We need 120,000 forks a year for the trailing front casters of a 12 kg robot mower. Heights count down from the flange of the swivel's lower bush, which rests on the fork. A knurled steel stem, 8 mm across with a head 11.5 x 2, comes up through the fork on the swivel axis and must never work loose. The wheel is 84 across and 30 wide. Its axle lies 30 behind the swivel axis and 54 down. A spacer 1.6 thick stands on each side of the wheel, and the axle pin is 5.9 across with 40.8 between head and clip. Each caster carries 20 N at rest, and perhaps five times that when it drops off an edge. Expect wet grass, grit and frost.

A drop of 100 N acts 30 mm behind the stem, so the fork has to pass 3 N m into it. That calls for a stiff material and a long seat. Glass-filled nylon gives both in one moulding, where bent sheet would need a welded boss.

The boss is 15 mm across and holds the stem over 14 mm. Its hole is moulded undersize and drilled to 7.95, because draft would leave a moulded hole tight in one place only. Above the wheel the bridge is 3.5 mm thick and clears the tyre by 3.5. The arms thin from 4.6 mm at the bridge to 3.4 at the axle, where bending is least. There they stand 33.5 apart, just over wheel and spacers, and 40.4 over their outsides, inside the pin's 40.8. The stem's head clears the tyre by about 3 mm. Side pins in the mould form the axle holes.

CAD program (CadQuery, mm):

```python
"""Caster fork. The swivel axis is the z axis, z runs upward, and the wheel trails toward +x. The flange of the lower bush rests on the fork at z = 104."""

import math
import cadquery as cq


def tan(degrees):
    return math.tan(math.radians(degrees))


GROUND = 8  # height of the ground under the wheel
CASTER_TRAIL = 30
CASTER_R = 42
CASTER_PIN = 5.9
FORK_TOP, FORK_HALF, STEM_SEAT, STEM_Z = 99, 20.2, 7.95, (90, 147)
HOUSING_Z = (105, 135)


def along(half, x0, x1):
    """A symmetric end profile, from the corners (y, z) of its +y half, run from x0 to x1."""
    corners = half + [(-y, z) for y, z in reversed(half)]
    return cq.Workplane("YZ", origin=(x0, 0, 0)).polyline(corners).close().extrude(x1 - x0)


def peg(d, length, start, way, draft=0.7):
    """A round boss or core pin, d across at its start, that narrows on the way by the draft."""
    return cq.Solid.makeCone(d / 2, d / 2 - length * tan(draft), length, cq.Vector(*start), cq.Vector(*way))


def caster_fork_blank():
    axle = GROUND + CASTER_R
    heel, toe = (CASTER_TRAIL + 7.5, axle - 8), (CASTER_TRAIL - 4, axle - 8)
    fork = (
        cq.Workplane("XZ")
        .polyline([
            (-15, FORK_TOP),
            (CASTER_TRAIL + 12, FORK_TOP),
            (CASTER_TRAIL + 11.95, FORK_TOP - 3),
            heel,
            toe,
            (-14.5, FORK_TOP - 9),
        ])
        .close()
        .extrude(30, both=True)
    )
    fork = fork.edges(cq.selectors.NearestToPointSelector((heel[0], 0, heel[1]))).fillet(6)
    fork = fork.edges(cq.selectors.NearestToPointSelector((toe[0], 0, toe[1]))).fillet(9)

    fork = fork.intersect(along([(FORK_HALF + 0.6, FORK_TOP), (FORK_HALF - 0.1, axle - 9)], -20, 50))
    gap = along([(16.2, FORK_TOP - 3.5), (16.9, axle - 10)], -20, 50).edges("|X and >Z").fillet(2)
    fork = fork.cut(gap)

    fork = fork.union(peg(15, FORK_TOP - 1 - STEM_Z[0], (0, 0, FORK_TOP - 1), (0, 0, -1)))
    fork = fork.union(peg(15, HOUSING_Z[0] - 1 - FORK_TOP, (0, 0, FORK_TOP), (0, 0, 1)))
    for side in (1, -1):
        fork = fork.cut(peg(CASTER_PIN + 0.1, 10, (CASTER_TRAIL, side * 15, axle), (0, side, 0), -0.6))
    return fork


result = (
    caster_fork_blank()
    .faces(">Z")
    .workplane(origin=(0, 0, 0))
    .hole(STEM_SEAT, HOUSING_Z[0] - 1 - STEM_Z[0])
)
```
